Clamp a carbon propeller to its motor so that it can't slip or lift off, in air, fresh water and the sea. The propeller's hub is 20 mm across and 4 mm thick and lies on the motor's bell, whose 4 mm shaft stands 5.5 mm above that seat; two M3 threads, 4.5 mm deep, lie in the bell 12 mm apart across the shaft, with matching holes in the hub. The motor gives up to 0.22 N m and the propeller 11.5 N of lift, and 160 caps a year are needed.

Two screw heads alone would press on small spots of the carbon hub, so a round plate spreads their grip. It is turned from 6061-T6 bar, drilled in a jig and anodised for sea water.

At 2 mm thick it swallows the 1.5 mm of shaft that stands above the hub, in a 4.1 mm bore. An M3 × 10 screw then reaches 10 − 2 − 4 = 4 mm into the bell's 4.5 mm thread. The diameter of 19 mm stays inside the hub. With a 0.5 mm chamfer it leaves a flat of 9 mm radius, and the 5.7 mm screw heads reach 8.85 mm.

The screws also carry the torque if the clamping slackens: 0.22 N m over 12 mm is 18 N on each, which M3 bears easily.

CAD program (build123d, mm):

```python
"""Propeller cap."""

from build123d import *

M3_CLOSE = 3.2
LEAD_IN = 0.5
PROP_SCREW_PITCH = 12
CAP_D, CAP_T, CAP_BORE = 19, 2, 4.1
UP = (Align.CENTER, Align.CENTER, Align.MIN)

with BuildPart() as cap:
    Cylinder(CAP_D / 2, CAP_T, align=UP)
    chamfer(cap.edges().filter_by(GeomType.CIRCLE).sort_by(Axis.Z)[-1], LEAD_IN)
    Hole(CAP_BORE / 2)
    with GridLocations(PROP_SCREW_PITCH, 0, 2, 1):
        Hole(M3_CLOSE / 2)

result = cap.part
```
